A toy robot's head needs a round cap over each ear opening, in the trim colour of whichever scheme is being built.

The head comes in two halves that close on a plane through the cap's axis. Measured outward from the head's centre, its flat outer face is at 54 mm. The opening there is 31.2 across. Behind it the halves form a groove 34.2 across, from 50.45 to 52.1. Further in, a rib with a 28 mm hole stands behind the groove.

A child may get hold of the cap and pull with 90 N. It must stay in without adhesive and show no fixing. Two go on each robot, which makes 200,000 a year.

Since the head closes round the cap, a flange can hold it. The flange is 34 mm across and 1.5 thick, from 50.5 to 52, and leaves 0.1 mm in the groove's radius. It overlaps the opening's edge by 1.4 mm all round. A 90 N pull shears it over π x 31 x 1.5 = 146 mm², only 0.6 MPa.

Outside the flange the cap is 31 mm across. Its side rises to 54.8 and a shallow crown adds 3.2, so it stands 4 mm out of the head. The wall is 1.5 mm throughout, hollow from behind, so that the crown doesn't sink as it cools.

I mould it in ABS, coloured in the resin, so a new scheme needs no new tool. The sides lean 1.5° outside and 1.3° inside for release, and the gate sits on the flange, where the head hides it. It is trimmed flush, since a stub could jam in the 0.1 mm that the groove leaves. Being round, the cap fits either ear in any position.

The model, in build123d:

```python
"""Ear cap."""

import math
from build123d import *

EAR_X, EAR_R, EAR_H, EAR_FLANGE = 54, 15.5, 4, (50.5, 52, 17)  # flange: from, to, radius
CAP_WALL = 1.5


def tan(degrees):
    return math.tan(math.radians(degrees))


def turned(profile, axis=Axis.Z, on=Plane.XZ):
    """A body of revolution; a corner of three numbers is reached by an arc of that radius."""
    with BuildPart() as body:
        with BuildSketch(on):
            with BuildLine():
                for a, b in zip(profile, [*profile[1:], profile[0]]):
                    RadiusArc(a[:2], b[:2], b[2]) if len(b) == 3 else Line(a[:2], b)
            make_face()
        revolve(axis=axis)
    return body.part


def crown_radius(r, high):
    return (r * r + high * high) / (2 * high)


def top_hat(r, start, rim, high, flange=None):
    """The half section of a hollow cap along its second axis: a flange, a side wall up to rim, and a crown so high."""
    lean = (rim - start) * tan(1)
    crown = crown_radius(r - lean, high)
    inner_r = r - lean - CAP_WALL
    inner_rim = rim + high - crown + math.sqrt((crown - CAP_WALL) ** 2 - inner_r ** 2)
    foot = [(flange[2], start), (flange[2] - lean, flange[1]), (r, flange[1])] if flange else [(r, start)]
    return [(inner_r + lean, start), *foot, (r - lean, rim), (0, rim + high, -crown), (0, rim + high - CAP_WALL), (inner_r, inner_rim, crown - CAP_WALL)]


with BuildPart() as cap:
    add(turned(top_hat(EAR_R, EAR_FLANGE[0], EAR_X + 0.8, EAR_H - 0.8, EAR_FLANGE)))

result = cap.part
```
